Heights in mm from the top of the fixed elbow block.

- Job: carry an outer arm on an upright axis, and pass four separate air lines into it while it turns.
- Inner rings: upper, bore 70, from -37 to -12; lower, bore 60, from -148 to -125, set by a KM11 nut (M55 x 2) with tab washer.
- Seal lip 80, from -10 to 0.
- Sealing bore 68, from -116 to -42, with ports at -68, -80, -92 and -104. O-rings are 63 x 3.
- Above: a brake disc from 26 to 32, then the arm's foot with a 60 bore. Six M12 screws sit on a 125 circle, none within 60 degrees of the arm's direction. Four G1/4 fittings, 16 across flats, stand inside the bore.
- A cap closes the block at -175.
- Load: 6 kN m. 20 a year.

Four lines need four ring grooves, with an O-ring on each side: five rings, 12 mm apart, on a 67.8 land in the 68 bore. Groove roots of 63 squeeze the 3 mm cord to 2.5.

From the top, four 11.8 mm drillings each meet a 5 mm cross hole from their own groove. They lie 15.5 from the axis, so the fittings stand 21.9 apart and don't touch. They are on the diagonals, off the plane in which the arm bends the spindle.

At the upper bearing's shoulder the 70 mm section, less the drillings, has 32 cm3. 6 kN m gives 187 N/mm2, hence 42CrMo4, with a 1.5 mm fillet there and 6 mm under the flange.

The flange is 146 across and 14 thick, tapped M12, with a spigot for the foot. Both bearing seats are turned in one chucking, to run true.

CAD program (FreeCAD, mm):

```python
"""Elbow spindle.  Four drillings from its top each cross a hole from their own ring groove"""

import math
import FreeCAD as App
import Part
from FreeCAD import Vector


def tan(degrees):
    return math.tan(math.radians(degrees))


G14 = 13.16
BREAK = 0.5  # chamfer on turned edges
BLEND = 2  # fillet in a loaded shoulder
PLAY = 0.04
TIGHT = 0.02  # on the seats of the taper roller bearings (shafts m6, housings N7)
FLANGE_D = 266
DISC_T = 6
ELBOW_UPPER, ELBOW_LOWER = (70, 110, 25, 19), (60, 95, 23, 17.5)  # 32014 X and 32012 X
ELBOW_UPPER_Z = -37
ELBOW_LOWER_Z = -125
ELBOW_SEAL, ELBOW_NUT = (80, 110, 10), (55, 75, 11, 2)
ELBOW_BORE, ELBOW_LAND = 68, (-42, -116)  # the O-rings' bore clears the lower seat, and the upper bearing passes over their land
ELBOW_RINGS = range(-62, -111, -12)
ELBOW_DRILLED = (11.8, 15.5)
ELBOW_FLANGE_D, ELBOW_FLANGE_Z, ELBOW_FLANGE_TOP, ELBOW_BOLTS, ELBOW_PILOT, ELBOW_END_Z = 146, 12, 26, 62.5, 60, -165
WAY_W = 4
TAB_WASHERS = {ELBOW_NUT: (1.25, 8, 2.5)}  # DIN 5406 under each nut: thickness, and the inner tab's width and depth
ELBOW_NUT_Z = ELBOW_LOWER_Z - ELBOW_LOWER[2]
ELBOW_WAYS = [(a + b) / 2 for a, b in zip(ELBOW_RINGS, ELBOW_RINGS[1:])]  # supply, balance pilot, cylinder line, run line
DOWN = Vector(0, 0, -1)


def around(radius, count, z=0, phase=0):
    angles = [math.radians(phase + 360 * k / count) for k in range(count)]
    return [Vector(radius * math.cos(a), radius * math.sin(a), z) for a in angles]


def drilled(d, depth, at, way=DOWN):
    return Part.makeCylinder(d / 2, depth, at, way)


def pointed(d, depth, at):
    """A blind hole that ends in the drill's point."""
    point = Part.makeCone(d / 2, 0, d / 2 * tan(31), at + DOWN * depth, DOWN)
    return drilled(d, depth, at).fuse(point)


def grooved(d, width, *heights):
    """Ring grooves about z, down to that diameter."""
    return [band(d, FLANGE_D + 10, width, z) for z in heights]


def band(bore, outside, width, z):
    base = Vector(0, 0, z - width / 2)
    return Part.makeCylinder(outside / 2, width, base).cut(Part.makeCylinder(bore / 2, width, base))


def stepped(start, outside, blends=()):
    """Half the section of a turned piece, its outer edges broken. A step is (diameter, to z), or (diameter, diameter, to z) for a cone; a blend is (z, radius) in a shoulder."""
    points, z = [Vector(0, 0, start)], start
    for step in outside:
        points += [Vector(step[0] / 2, 0, z), Vector(step[-2] / 2, 0, step[-1])]
        z = step[-1]
    points.append(Vector(0, 0, z))
    loop = [p for p, q in zip(points, [None] + points) if q is None or (p - q).Length > 1e-6]

    radii = dict(blends)
    edges, last = [], loop[0]
    for before, p, after in zip(loop, loop[1:], loop[2:]):
        a, b = p - before, after - p
        shortest = min(a.Length, b.Length)
        a.normalize()
        b.normalize()
        turn = a.x * b.z - a.z * b.x
        if turn > 0.9 and shortest > 1.9 * BREAK:
            first, end = p - a * BREAK, p + b * BREAK
            corner = Part.LineSegment(first, end)
        elif turn < -0.9 and p.z in radii:
            r = radii[p.z]
            first, end = p - a * r, p + b * r
            middle = p + (b - a) * (r * (1 - math.sqrt(0.5)))
            corner = Part.Arc(first, middle, end)
        else:
            first, end, corner = p, p, None
        edges.append(Part.LineSegment(last, first).toShape())
        if corner:
            edges.append(corner.toShape())
        last = end
    edges.append(Part.LineSegment(last, loop[-1]).toShape())
    edges.append(Part.LineSegment(loop[-1], loop[0]).toShape())
    return Part.Face(Part.Wire(edges))


def keyway(nut, start, end):
    """On +x, for the tab washer under a bearing nut."""
    _, width, depth = TAB_WASHERS[nut]
    x, y = nut[0] / 2 - depth - 0.5, width / 2
    a, b, c, d = Vector(x, -y, start), Vector(x, -y, end), Vector(x, y, end), Vector(x, y, start)
    outline = [
        Part.LineSegment(a, b),
        Part.Arc(b, Vector(x, 0, end + y), c),
        Part.LineSegment(c, d),
        Part.LineSegment(d, a),
    ]
    face = Part.Face(Part.Wire([e.toShape() for e in outline]))
    return face.extrude(Vector(2 * depth, 0, 0))


def way_mouths(drillings, top):
    """The four air ways of a spindle lie on its diagonals, off the plane in which it bends."""
    return around(drillings[1], 4, top, 45)


SPINDLE_TOP = ELBOW_FLANGE_TOP + DISC_T + 3
SPINDLE_HOLES = around(ELBOW_BOLTS, 8, ELBOW_FLANGE_TOP, 22.5)[1:-1]  # none under the outer arm, which lies toward +x

top, seat, shoulder = SPINDLE_TOP, ELBOW_NUT_Z + 5, ELBOW_UPPER_Z + ELBOW_UPPER[2]
land, upper = ELBOW_BORE - 0.2, ELBOW_UPPER[0] + TIGHT
half = stepped(ELBOW_END_Z, [(ELBOW_NUT[0], seat), (ELBOW_LOWER[0] + TIGHT, ELBOW_LAND[1]), (land, ELBOW_LAND[0]), (land, upper, ELBOW_UPPER_Z), (upper, shoulder),
                             (ELBOW_SEAL[0], ELBOW_FLANGE_Z), (ELBOW_FLANGE_D, ELBOW_FLANGE_TOP), (ELBOW_PILOT - PLAY, top)],
               blends=[(ELBOW_LAND[1], BLEND), (shoulder, 1.5), (ELBOW_FLANGE_Z, 3 * BLEND)])
spindle = half.revolve(Vector(0, 0, 0), Vector(0, 0, 1), 360)

cuts = grooved(ELBOW_NUT[0] - 3, 4, seat - 2)  # thread relief
cuts.append(keyway(ELBOW_NUT, ELBOW_END_Z, ELBOW_NUT_Z))
cuts += grooved(ELBOW_BORE - 5, 4, *ELBOW_RINGS)
cuts += grooved(ELBOW_BORE - 5, WAY_W, *ELBOW_WAYS)
for at, z in zip(way_mouths(ELBOW_DRILLED, top), ELBOW_WAYS):
    out = Vector(at.x, at.y, 0)
    out.normalize()
    cuts.append(pointed(ELBOW_DRILLED[0], top - z + 2, at))
    cuts.append(drilled(G14, 11, at))
    cuts.append(drilled(5, ELBOW_BORE / 2 - ELBOW_DRILLED[1], out * (ELBOW_BORE / 2) + Vector(0, 0, z), out * -1))
cuts += [drilled(12, ELBOW_FLANGE_TOP - ELBOW_FLANGE_Z, at) for at in SPINDLE_HOLES]
for tool in cuts:
    spindle = spindle.cut(tool)

result = spindle.removeSplitter()
Part.show(result)
```
